Wrapped round a fibre transceiver's cast housing, this shell closes its underside and must touch the switch's cage, 14.0 x 8.95 mm inside, on all four sides. In mm, with x from the middle, y back from the nose and z up from its lowest point, its rigid section is 13.55 x 8.55 from z 2.0, between y 7 and 57.2, with its floor behind the cage stop at y 9.7. The housing, 13.15 wide with its top at z 10.35, offers two top grooves (x 4.8 to 5.8 each side, 0.6 deep, from y 19.5), five top recesses 0.3 deep ahead of y 8.8, and side pockets at y 35.5 to 38.1, z 7.6, and below z 9.1 its side walls stop by y 56.2; a latch hook 2.6 wide moves through the floor at y 12.2 to 15.1, on a lever whose tail, no wider, lies in the floor from its front edge back to the hook, the host's connector needs 11.9 of width underneath from y 46.8, and a label 9.2 wide must show on top behind y 22. Yearly need: 200,000.

Shell and contact springs can be one stamping, so I use half-hard 304 strip, 0.2 mm thick, in a progressive die.

Two fingers on top, two underneath and three on each side touch the cage. They are rooted at the rear, so the cage mouth slides up them. A side finger is 5.1 mm long from root to crest and 1.5 mm wide and stands 0.45 mm proud. The cage presses it by 0.225 mm, which gives about 1 N and 3 x 193,000 x 0.2 x 0.225/(2 x 5.1²) = 500 MPa. Soft strip would take a set. The finger runs on 2 mm past its crest, and that tip sinks 0.225 x (1 + 3 x 2/(2 x 5.1)) = 0.36 mm, which stays clear, as the housing leaves about 0.4 mm. A 3.5 mm tip would sink 0.46 mm, land early and stiffen the finger, to some 1.7 N on the lowest one.

The top edges turn down into the grooves, which keeps the sides from spreading and leaves the label open. Six front tabs, two of which share the middle recess, and two side tabs are stamped flat and pressed into the housing after fitting, so the shell can slide on from the rear. The rear ends turn in by 20° and are chamfered below, to find the cage.

The part in CadQuery (millimetres):

```python
"""Cover."""

from math import cos, radians, sin, tan
import cadquery as cq

LENGTH, WIDTH, HEIGHT = 57.2, 13.55, 8.55
UNDER = 2.0                                                 # underside of what enters the cage
TOP = UNDER + HEIGHT
STOP_Y, HOOK_Y, OPEN_Y = LENGTH - 47.5, LENGTH - 45, LENGTH - 10.4   # cage stop, locking face, connector room
HOOK_L = 2.65
HOOK_W = 2.6
OPEN_W = 11.9
SHEET, BEND_R, COVER_Y, SEAM, RELIEF = 0.2, 0.2, 8.8, 0.4, 0.5
VEE_Y, VEE_ANGLE = 16.7, 42
HEM_X, HEM_H, HEM_Y, HEM_END = 5.55, 0.7, 22.2, LENGTH - 1
TOP_FINGER, TOP_FINGER_X, TOP_FINGER_W, TOP_SLOT_Y = (15.1, 10.9, 0.45, 0.7, 20), 2.6, 1.85, 9.7
SIDE_FINGER, FINGER_W, SIDE_PITCH = (16, 10.9, 0.45, 2, 1), 1.5, 2.25   # a longer tip would land on the housing when the cage presses the crest
LOW_FINGER, LOW_FINGER_X, LOW_SLOT_Y = (16.1, 11.6, 0.25, 0.7, 20), 3.45, 10.4   # underneath, well short of the latch post's height
SIDE_FINGERS = [UNDER + HEIGHT / 2 + k * SIDE_PITCH for k in (-1, 0, 1)]
COMB_Z = (SIDE_FINGERS[0] - FINGER_W / 2 - RELIEF, SIDE_FINGERS[-1] + FINGER_W / 2 + RELIEF)
TAB_W, TAB_L, TAB_PITCH, TAB_ANGLE = 1.45, 0.5, 2.15, 20
TABS = [SEAM / 2 + TAB_W / 2 + k * TAB_PITCH for k in range(3)]
LOCK_Y, LOCK_Z, LOCK_L, LOCK_W, LOCK_ANGLE = 36, 7.6, 2.0, 1.6, 13   # side tabs
TAIL_SLOT_W, TAIL_SLOT_END = HOOK_W + 0.3, HOOK_Y + HOOK_L + 0.45    # way for the lever's tail
FLOOR_Y = STOP_Y + 0.1                                      # the floor begins behind the body's stop
LEAD_Y, LEAD_H, LEAD_Z, LEAD_ANGLE = LENGTH - 1.6, 1.2, 8.9, 20   # rear lead-in: chamfer from the underside, ends turned in
BODY_TOP = TOP - SHEET


def about(middle, size):
    return middle - size / 2, middle + size / 2


def block(x, y, z):
    """A block between two values on each axis."""
    return cq.Workplane("XY").box(x[1] - x[0], y[1] - y[0], z[1] - z[0], centered=False).translate((x[0], y[0], z[0]))


def outline(plane, points, rounds=None):
    """A polygon on a plane; rounds gives the radius at some of its corners, by their number."""
    sketch = cq.Sketch().polygon([*points, points[0]])
    for corner, radius in (rounds or {}).items():
        sketch = sketch.vertices(cq.selectors.NearestToPointSelector((*points[corner], 0))).fillet(radius).reset()
    return plane.placeSketch(sketch)


def strip(plane, points, width, thick=SHEET, radius=BEND_R + SHEET / 2):
    """Bent strip along a centre line that lies on the plane, extruded from there."""
    line = [cq.Vector(*p) for p in points]
    ways = [(b - a).normalized() for a, b in zip(line, line[1:])]
    normals = [cq.Vector(-w.y, w.x) for w in ways]
    offsets = [(m + n) * (thick / 2 / (1 + m.dot(n))) for m, n in zip(normals[:1] + normals, normals + normals[-1:])]
    right = [p - o for p, o in zip(line, offsets)]
    left = [p + o for p, o in zip(line, offsets)]
    corners = [(p.x, p.y) for p in right + left[::-1]]
    rounds = {}
    for i in range(1, len(line) - 1):
        turn = thick / 2 if ways[i - 1].cross(ways[i]).z > 0 else -thick / 2
        rounds[i] = radius + turn
        rounds[len(corners) - 1 - i] = radius - turn
    return outline(plane, corners, rounds).extrude(width)


def finger_line(root, crest, rise, tip, fall):
    """Centre line of a grounding finger: (y, height over the sheet)."""
    return [(root + SHEET, 0), (root - SHEET, 0), (crest, rise), (crest - tip * cos(radians(fall)), rise - tip * sin(radians(fall)))]


def tab_line(length, angle):
    """Centre line of a tab that is bent in: (way from its root, depth under the sheet)."""
    knee = SHEET / 2
    return [(-SHEET, 0), (knee, 0), (knee + (length - knee) * cos(radians(angle)), (length - knee) * sin(radians(angle)))]


pressed = True

side, roof, floor = (WIDTH / 2 - SHEET, WIDTH / 2), (BODY_TOP, TOP), (UNDER, COMB_Z[0])
mid_x, mid_z, low_z, flange_x = sum(side) / 2, sum(roof) / 2, UNDER + SHEET / 2, HEM_X + SHEET + BEND_R
vee_y = HEM_Y - RELIEF

# right half of the wrap, with the seam, the vee and the hem that runs in the body's groove
wrap = [(0, low_z), (mid_x, low_z), (mid_x, mid_z), (SEAM / 2, mid_z)]
cover = strip(cq.Workplane("XZ", origin=(0, LENGTH, 0)), wrap, LENGTH - COVER_Y)
opening = [(0, VEE_Y), (SEAM / 2, VEE_Y), (SEAM / 2 + (vee_y - VEE_Y) / tan(radians(VEE_ANGLE)), vee_y), (flange_x, vee_y), (flange_x, LENGTH), (0, LENGTH)]
cover = cover.cut(outline(cq.Workplane("XY", origin=(0, 0, BODY_TOP)), opening).extrude(SHEET))
hem = [(flange_x + SHEET, mid_z), (HEM_X + SHEET / 2, mid_z), (HEM_X + SHEET / 2, TOP - HEM_H)]
cover = cover.union(strip(cq.Workplane("XZ", origin=(0, HEM_END, 0)), hem, HEM_END - HEM_Y))

# underside: room for the stop, slot for the hook, opening for the host's connector
cover = (
    cover
    .cut(block((0, side[1]), (COVER_Y, FLOOR_Y), floor))
    .cut(block((0, TAIL_SLOT_W / 2), (FLOOR_Y, TAIL_SLOT_END), floor))
    .cut(block((0, OPEN_W / 2), (OPEN_Y, LENGTH), floor))
)

# rear lead-in
cover = cover.cut(block((side[0] - BEND_R, side[1]), (HEM_END, LENGTH), (UNDER, TOP)))
lead = [(mid_x - d, HEM_END + SHEET / 2 + s) for s, d in tab_line(LENGTH - HEM_END - SHEET / 2, LEAD_ANGLE)]
cover = cover.union(strip(cq.Workplane("XY", origin=(0, 0, UNDER)), lead, LEAD_Z - UNDER))
ramp = [(LEAD_Y, UNDER), (LENGTH, UNDER), (LENGTH, UNDER + LEAD_H)]
cover = cover.cut(outline(cq.Workplane("YZ"), ramp).extrude(side[1]))

# grounding fingers on top, underneath and at the side
for finger, x, width, front, z, way in ((TOP_FINGER, TOP_FINGER_X, TOP_FINGER_W, TOP_SLOT_Y, mid_z, 1), (LOW_FINGER, LOW_FINGER_X, FINGER_W, LOW_SLOT_Y, low_z, -1)):
    x0, x1 = about(x, width + 2 * RELIEF)
    slot = [(x0, front), (x1, front), (x1, finger[0]), (x0, finger[0])]
    cover = cover.cut(outline(cq.Workplane("XY", origin=(0, 0, z - SHEET)), slot, {0: RELIEF, 1: RELIEF}).extrude(2 * SHEET))
    line = [(y, z + way * h) for y, h in finger_line(*finger)]
    cover = cover.union(strip(cq.Workplane("YZ", origin=(x - width / 2, 0, 0)), line, width))
cover = cover.cut(block(side, (COVER_Y, SIDE_FINGER[0]), COMB_Z))
for z in SIDE_FINGERS:
    line = [(mid_x + h, y) for y, h in finger_line(*SIDE_FINGER)]
    cover = cover.union(strip(cq.Workplane("XY", origin=(0, 0, z - FINGER_W / 2)), line, FINGER_W))

# front and side tabs: stamped flat, pressed in after fitting
cover = cover.cut(block(side, (LOCK_Y, LOCK_Y + LOCK_L + RELIEF), about(LOCK_Z, LOCK_W + 2 * RELIEF)))
if pressed:
    for x in TABS:
        line = [(COVER_Y - s, mid_z - d) for s, d in tab_line(TAB_L, TAB_ANGLE)]
        cover = cover.union(strip(cq.Workplane("YZ", origin=(x - TAB_W / 2, 0, 0)), line, TAB_W))
    line = [(mid_x - d, LOCK_Y + s) for s, d in tab_line(LOCK_L, LOCK_ANGLE)]
    cover = cover.union(strip(cq.Workplane("XY", origin=(0, 0, LOCK_Z - LOCK_W / 2)), line, LOCK_W))
else:
    for x in TABS:
        cover = cover.union(block(about(x, TAB_W), (COVER_Y - TAB_L, COVER_Y), roof))
    cover = cover.union(block(side, (LOCK_Y, LOCK_Y + LOCK_L), about(LOCK_Z, LOCK_W)))

result = cover.mirror("YZ", union=True)
```
